Each side of a tipping carrier's chassis is a lower and an upper rail held apart by five uprights. Design the upright.

- Both rails are 50 mm wide, one straight above the other. The lower rail's top face is 144 mm below the upper rail's underside.
- When the bed starts to tip, the cylinder's thrust drags the upper rail backward against the lower one with 18 kN a side. Count on the five uprights alone to resist it.
- The bed at rest can press down with up to 5.6 kN over one upright.
- Plates are welded to the sides of the rearmost ones and lap on to the upper rails, so the sides must be flat and flush with them.
- Ten go into each machine, 3,000 a year. One pattern should serve every position.
- Outdoors, painted with the frame.

Flush sides on 50 mm rails call for a 50 mm square section, and 3,000 a year call for a piece that is finished when it leaves the saw. So the post is 50 × 50 × 2.5 mm hollow section, cut square to 144 mm. It has no holes and no handed ends, and it fits anywhere.

The sideways drag is the real load. Shared by five, it is 3.6 kN each. A post welded at both ends bends in an S, so the moment at each weld is 3.6 kN × 72 mm = 260 N m. With a section modulus of about 6.8 cm³ that is 38 MPa. The 5.6 kN from above adds 12 MPa on about 460 mm². S355 has plenty in hand, which the welds at the ends can use.

The model, in CadQuery:

```python
"""Chassis post. It is drawn lying down: its length runs along x, and the origin is at its middle."""

import cadquery as cq

BED_TOP = 965
WALL_H = 400
TUBE = 40
FLOOR_T = 2
SILL_Z = BED_TOP - WALL_H
GATE_GAP = 2
FLOOR_Z = SILL_Z - GATE_GAP
BEARER_Z = FLOOR_Z - FLOOR_T - TUBE  # underside
RAIL_Z = 277
RAIL = 50
RAIL_TUBE = (RAIL, RAIL, 2.5)
UPPER_TUBE = (RAIL, 30, 2.5)
RAIL_TOP = RAIL_Z + RAIL
BUFFER_H = 20
UPPER_TOP = BEARER_Z - BUFFER_H
POST_L = UPPER_TOP - UPPER_TUBE[1] - RAIL_TOP
section = RAIL_TUBE
length = POST_L

w, h, wall = section
bore = (
    cq.Workplane("YZ")
    .box(w - 2 * wall, h - 2 * wall, length)
    .edges("|X")
    .fillet(wall)
)
piece = (
    cq.Workplane("YZ")
    .box(w, h, length)
    .edges("|X")
    .fillet(2 * wall)
    .cut(bore)
)

result = piece
```
